On a welded cart frame that can't be machined, flange bearings bolt to upright plates. The gap between each bearing and its plate differs from frame to frame and has to be filled.
- The gap is 2 mm nominal, and 1 to 3 as measured.
- Bearing flange: 175 long and 100 high at the middle, narrowing to ends of 15.5 radius. Two 16 mm holes stand 144 apart, level with the axle, for M14 bolts.
- Plate: a 56 mm slot for the axle, open below.
- The axle, up to 50 in diameter, is already in place when the gap is measured. Only the bolts are still out.
- Each bearing can slide along the axle, away from its plate, until its grub screws are tightened. That is done after the bolts.
- A block on the plate begins 50 above the axle's centre.
- The piece is only squeezed by the bolts.
- 80 a year, in several thicknesses.

A closed ring can't go on, because the axle is already there. The shim is a U instead. A 56 mm slot, open at the top, lets it slide up from below round the 50 mm axle, and a 7 mm bridge under the axle keeps both halves together.

Thickness is the only thing that changes, so I cut the same outline from 1, 1.5, 2, 2.5 or 3 mm DC01 sheet; 2 mm is the normal one. A gap between two sizes gets the thicker one: the bearing slides away from the plate by the difference, less than 0.5 mm, before its grub screws are tightened. Laser cutting needs no tool for 80 a year. The pieces are tumbled and blackened, as paint would add to the thickness.

Two 16 mm holes, 144 apart, match the flange, and the bolts hold the shim once they are through. The outline roughly follows the flange's taper over 175 mm but is only 70 high, so it stays 15 mm below the block. Its ends are square, and their corners stand 6 mm outside the flange's round ends, flat on the plate.

CAD program (FreeCAD, mm):

```python
"""Bearing shim."""

import FreeCAD as App
import Part
from FreeCAD import Vector

CHEEK_DROP, CHEEK_SLOT = 35, 56
UNIT_L = 175
UNIT_W = 100
UNIT_BOLTS = 144
UNIT_HOLE = 16
UNIT_SHIM = 2  # between bearing and plate, 1 to 3 as measured: room for the axle to go in with its bearings on, and for the welded frame's scatter


def both(size):
    return -size / 2, size / 2


def slot(drop, crown):
    """A slot about an axle, that is open below and ends in an arc of diameter crown."""
    a, b = both(crown)
    arc = Part.Arc(Vector(b, 0, 0), Vector(0, b, 0), Vector(a, 0, 0)).toShape()
    sides = Part.makePolygon([Vector(a, 0, 0), Vector(a, -2 * drop, 0), Vector(b, -2 * drop, 0), Vector(b, 0, 0)])
    return Part.Face(Part.Wire([arc] + sides.Edges))


def make_bearing_shim():
    way = slot(CHEEK_DROP, CHEEK_SLOT).extrude(Vector(0, 0, UNIT_SHIM))
    (a, b), r, crown = both(UNIT_L), (UNIT_L - UNIT_BOLTS) / 2, UNIT_W / 2 - 10
    points = [(a, -r), (-crown, -CHEEK_DROP), (crown, -CHEEK_DROP), (b, -r), (b, r), (crown, CHEEK_DROP), (-crown, CHEEK_DROP), (a, r)]
    outline = Part.makePolygon([Vector(x, y, 0) for x, y in points + points[:1]])
    shim = Part.Face(outline).extrude(Vector(0, 0, UNIT_SHIM))
    shim = shim.cut(way.rotated(Vector(0, 0, 0), Vector(0, 0, 1), 180))  # it slides in from below
    for x in both(UNIT_BOLTS):
        shim = shim.cut(Part.makeCylinder(UNIT_HOLE / 2, UNIT_SHIM, Vector(x, 0, 0)))
    return shim


result = make_bearing_shim()
Part.show(result)
```
